- Lines the right side of a fume hood's chamber and gives a hand access to the wiring behind it.
- Datum, in mm: y back from the hood's front, z up from the worktop's rim, on which it stands.
- Neighbours: window track ends at y 71, rear lining starts at y 592, ceiling underside is at z 664.6. Joints to track and ceiling are filled with silicone.
- Behind it: the steel post up to y 100, and two ribs with upper edges at z 99.6 and 664.6. The upper rib takes 4.2 screws at y 178 and 518, z 651.6.
- Switch terminals to reach: y 28, z 365 and 548, inside the post.
- A gasketed cover, 204 x 344, is centred at y 220, z 454.6. Its six 4.2 screws stand at y 129 and 311, z 293.6, 454.6 and 615.6.
- Load: the cover, 0.5 kg.
- Meets acid fumes, splashes, bleach and ethanol.
- 600 a year.

Fumes and splashes reach this face every day, so I use 5 mm compact phenolic laminate: it has no coating to scratch through. A router cuts outline, opening and holes from flat board.

The board is 519 x 662.6 mm. That leaves 2 mm at the track and at the ceiling for silicone, while the lower edge stands on the rim. Its front 27 mm lies on the steel post, so this edge is backed.

The service opening is 160 x 300 mm, enough for a hand. It starts 40 mm behind the post's edge, and from there the switch terminals are 112 mm forward. The cover overlaps it by 22 mm all round, which leaves a seat for the gasket. The 12 mm corners suit the router.

The model's cut for the opening starts at the chamber face and runs back through the full 5 mm of the board. Run the other way, it would miss the board and leave it closed, and no hand would get to the terminals.

The cover's screws cut their thread in 3.3 mm holes in the laminate, 11 mm outside the opening's edge. The two upper fixing holes are 5.5 mm for 4.2 mm screws, so the board can be shifted until its joints are even.

The model, in build123d:

```python
"""Service liner.

The solid's origin is the middle of its back face, at y 332.5, z 331.3 of the brief's datum;
its x points to the hood's front, its y up and its z into the chamber.
The places below count z from the floor, with the worktop's rim at 835.4.
"""

from build123d import *

W = 1200
SIDES = (-1, 1)
UP = (0, 0, 1)
RIGHT = (1, 0, 0)
LOW = (Align.CENTER, Align.CENTER, Align.MIN)
CUT = Mode.SUBTRACT
BASE = 810
POST = 100
OPEN = W / 2 - POST
LINER, BACK_Y = 5, 597
CEILING = 1500
RIB_Y = 348
SEAM = 2
COVER_W = 160
COVER_H = 300
COVER_R = 12
COVER_SEAL = 2
LAP = 22
SLAB = 12.7
RIM_Z = BASE + 2 * SLAB
SASH_Y = 44
PORT_PILOT = 3.3
TRACK_FIN = 27


def facing(point, way):
    """A place whose z points this way, with y upright."""
    return Plane(point, x_dir=RIGHT if way[2] else Vector(UP).cross(Vector(way)), z_dir=way).location


def inward(s):
    return (-s, 0, 0)


LINER_Y, LINER_END, LINER_H = SASH_Y + TRACK_FIN + SEAM, BACK_Y - LINER, CEILING - SEAM - RIM_Z
SIDE_LINER = {s: facing((s * OPEN, (LINER_Y + LINER_END) / 2, RIM_Z + LINER_H / 2), inward(s)) for s in SIDES}
COVER = facing((OPEN - LINER, 220, 1290), inward(1))
LINER_SCREWS = {s: [facing((s * (OPEN - LINER), RIB_Y + dy, CEILING - 13), inward(s)) for dy in (-170, 170)] for s in SIDES}
COVER_SCREWS = [COVER * Pos(s * (COVER_W + LAP) / 2, k * (COVER_H + LAP) / 2, COVER_SEAL + LINER) for s in SIDES for k in (-1, 0, 1)]


def drill(place, spots, d, depth=10):
    """Holes in the piece that stands at place, where the fittings at spots pass."""
    with Locations(*[place.inverse() * p for p in spots]):
        Cylinder(d / 2, 2 * depth, mode=CUT)


def side_liner(s):
    with BuildPart() as liner:
        Box(LINER_END - LINER_Y, LINER_H, LINER, align=LOW)
        drill(SIDE_LINER[s], LINER_SCREWS[s], 5.5)
    return liner.part


with BuildPart() as liner:  # a hand reaches the controls' backs through it
    add(side_liner(1))
    with BuildSketch(Plane(SIDE_LINER[1].inverse() * COVER)):
        RectangleRounded(COVER_W, COVER_H, COVER_R)
    extrude(amount=-LINER, mode=CUT)  # from the chamber face back through the board
    drill(SIDE_LINER[1], COVER_SCREWS, PORT_PILOT, 15)

result = liner.part
```
